An underwater lamp has ten LEDs on a round board, 52 mm across. One part in front of the board gathers their light and presses the board on a metal floor, which takes away 28 W.

From the lamp's axis:
- Eight LEDs at 16.5 mm radius, the first at 22.5 degrees, then every 45; two at 6 mm, at 0 and 180 degrees. Each needs a 6 mm circle kept clear on the board.
- Two soldered leads at 2.3 mm, at 90 and 270 degrees.
- M3 threads in the floor at 22 mm, at 90 and 270 degrees.
- The bore round it is 52.4 mm.
- The window lies 5.6 mm in front of the board and sags 0.25 mm at depth.
- Up to 65 °C, dry. 80 a year.

White acetal reflects without a coating, insulates beside live solder joints and stands 65 °C. A mould isn't worth it for 80 a year, so a disc is turned to 52 mm and its cones are sunk on the mill.

The window leaves 5.35 mm at full depth. I make the disc 5 mm thick, which keeps 0.35 mm free. For the same reason the two M3 screws are countersunk. They squeeze disc and board together on the metal floor, where the heat has to go.

Each LED stands in a 6 mm hole that opens in a 90 degree cone to 10 mm at the front. Two plain 2.5 mm holes clear the leads' solder, so that the disc lies flat on the board. Larger cones would break into these holes: at the front only 0.2 mm of wall is left between them and the inner cones.

The part in build123d (millimetres):

```python
"""Reflector. A white cone for each LED; it presses the board on the body's floor. Its front is at z = 0, and the board lies against z = 5."""

import math
from collections import namedtuple
from build123d import *

Z = Vector(0, 0, 1)
SIDES = (1, -1)
CLEARANCE = {3: 3.4, 4: 4.5, 5: 5.5, 6: 6.6, 8: 9}
REFLECTOR_D = 52
REFLECTOR_T = 5
LAMP_SCREW_R = 22
LAMP_PAD_Y = 2.3
LEDS = [(16.5, 22.5 + 45 * k) for k in range(8)] + [(6, 0), (6, 180)]  # radius, angle
Bore = namedtuple("Bore", "at along d depth pitch through sink kind", defaults=(0, False, 0, "drill"))  # kind: drill, flat, ream or bore


def clear(at, along, d, depth, sunk=False):
    """A clearance hole for an M d screw, countersunk for ISO 10642 if sunk."""
    return Bore(at, along, CLEARANCE[d], depth, through=True, sink=2.24 * d * sunk)


def core(hole):
    """The drill under a tap: diameter and depth."""
    return round((hole.d - hole.pitch) * 20) / 20, hole.depth + (0 if hole.through else 2 * hole.pitch)


def drill(holes):
    for hole in holes:
        plane = Plane(hole.at, z_dir=hole.along)
        d, depth = hole.d if hole.pitch or hole.kind in ("ream", "bore") else round(hole.d * 20) / 20, hole.depth
        add(Solid.make_cylinder(d / 2, depth + 1, plane.offset(-1)), mode=Mode.SUBTRACT)
        if hole.pitch and not hole.through:
            add(Solid.make_cylinder(core(hole)[0] / 2, core(hole)[1], plane), mode=Mode.SUBTRACT)
        if hole.sink:
            add(Solid.make_cone(hole.sink / 2 + 0.5, 0, hole.sink / 2 + 0.5, plane.offset(-0.5)), mode=Mode.SUBTRACT)


def polar(r, angle, z=0):
    return Vector(r * math.cos(math.radians(angle)), r * math.sin(math.radians(angle)), z)


LAMP_SCREWS = [polar(LAMP_SCREW_R, a) for a in (90, 270)]
REFLECTOR_HOLES = [Bore(polar(r, a), Z, 6, REFLECTOR_T, through=True, sink=10) for r, a in LEDS] + [Bore((0, LAMP_PAD_Y * s, 0), Z, 2.5, REFLECTOR_T, through=True) for s in SIDES] + [clear(p, Z, 3, REFLECTOR_T, sunk=True) for p in LAMP_SCREWS]

with BuildPart() as part:
    Cylinder(REFLECTOR_D / 2, REFLECTOR_T, align=(Align.CENTER, Align.CENTER, Align.MIN))
    drill(REFLECTOR_HOLES)

result = part.part
```
